Design the insulation between winding and iron in one slot of a small motor's stator.

- Stator: twelve teeth at 30°, stack 42 mm long, made of stamped sheets with sharp edges.
- Slot, measured from the motor's axis along a tooth: flanks parallel to each 3.8 mm wide tooth, from 16 to a floor at 24.8. The floor is two flats, each square to its tooth, which meet in the slot's middle, 25.7 from the axis. Corners are R0.3. The tooth tips are 6 mm wide, with their backs at 16.
- A winding needle enters through the slot's 1.8 mm mouth; that width must stay free.
- Each side of the slot takes 63 turns of 0.53 mm enamelled wire, pulled tight. Every tenth of a millimetre lost here costs copper.
- 48 V supply; winding about 116 °C in steady running, insulation class F wanted.
- 144,000 a year.

At 48 V the voltage asks little. The liner mainly keeps tight wire off the sheets' edges and has to last at 116 °C. A polyester (PET) laminate of class F, 0.2 mm thick, does both and takes little room from the copper. The blank is die-cut and folded hot to the slot's shape, with inside radii of 0.3 mm.

It runs in one piece from lip to lip: along one flank, over the floor and back along the other. At the mouth each end turns 1.4 mm along the back of the tooth tip. That is 0.3 mm past the tip's edge, so no wire meets bare iron there, and about 1.9 mm stays open for the needle.

The liner is 43 mm long. It stands 0.5 mm out of the stack at each end, where the wire leaves the slot past the end sheets' edges.

The part in OpenSCAD (millimetres):

```openscad
// Slot liner.

$fn = 96;

SHEET_T = 0.35;
SHEETS = 120;
STACK_L = SHEETS * SHEET_T;  // gauged under the press: at most this long, and at most one sheet shorter
TEETH = 12;
TOOTH_W = 3.8;
TIP_BACK = 16;
SLOT_FLOOR = 24.8;
LINER_T = 0.2;
LINER_PROUD = 0.5;
LINER_R = 0.3;
LINER_LIP = 1.4;
HALF_SLOT = 180 / TEETH;

SLOT_APEX = SLOT_FLOOR / cos(HALF_SLOT);

function turned(point, angle) = [
    point.x * cos(angle) - point.y * sin(angle),
    point.x * sin(angle) + point.y * cos(angle)
];

function unit(v) = v / norm(v);

function reversed(list) = [for (i = [len(list) - 1 : -1 : 0]) list[i]];

// The points of an arc of radius r that rounds the corner between two neighbours.
function arc(before, corner, after, r) =
    let (
        a = unit(before - corner),
        b = unit(after - corner),
        half = acos(a * b) / 2,
        centre = corner + unit(a + b) * r / sin(half),
        start = corner + a * r / tan(half) - centre,
        sweep = (cross(a, b) < 0 ? 1 : -1) * (180 - 2 * half),
        steps = ceil($fn * abs(sweep) / 360)
    )
    [for (i = [0 : steps]) centre + turned(start, sweep * i / steps)];

// A face through [x, y, radius] corners; a radius of 0 leaves that corner sharp.
module outline(corners) {
    n = len(corners);
    xy = [for (c = corners) [c[0], c[1]]];
    polygon([
        for (i = [0 : n - 1])
            each corners[i][2] > 0
                ? arc(xy[(i + n - 1) % n], xy[i], xy[(i + 1) % n], corners[i][2])
                : [xy[i]]
    ]);
}

// The liner's way round the slot, inset from the iron: lip, flank, floor, flank, lip.
function liner_corners(inset) =
    let (
        r = LINER_R + LINER_T - inset,
        side = [
            for (c = [
                [TIP_BACK + inset, TOOTH_W / 2 + LINER_LIP, 0],
                [TIP_BACK + inset, TOOTH_W / 2 + inset, r],
                [SLOT_FLOOR - inset, TOOTH_W / 2 + inset, r]
            ])
                let (p = turned([c[0], c[1]], -HALF_SLOT)) [p.x, p.y, c[2]]
        ]
    )
    concat(
        side,
        [[SLOT_APEX * (1 - inset / SLOT_FLOOR), 0, r]],
        [for (c = reversed(side)) [c[0], -c[1], c[2]]]
    );

module liner() {
    linear_extrude(height = STACK_L + 2 * LINER_PROUD)
        outline(concat(liner_corners(0), reversed(liner_corners(LINER_T))));
}

liner();
```
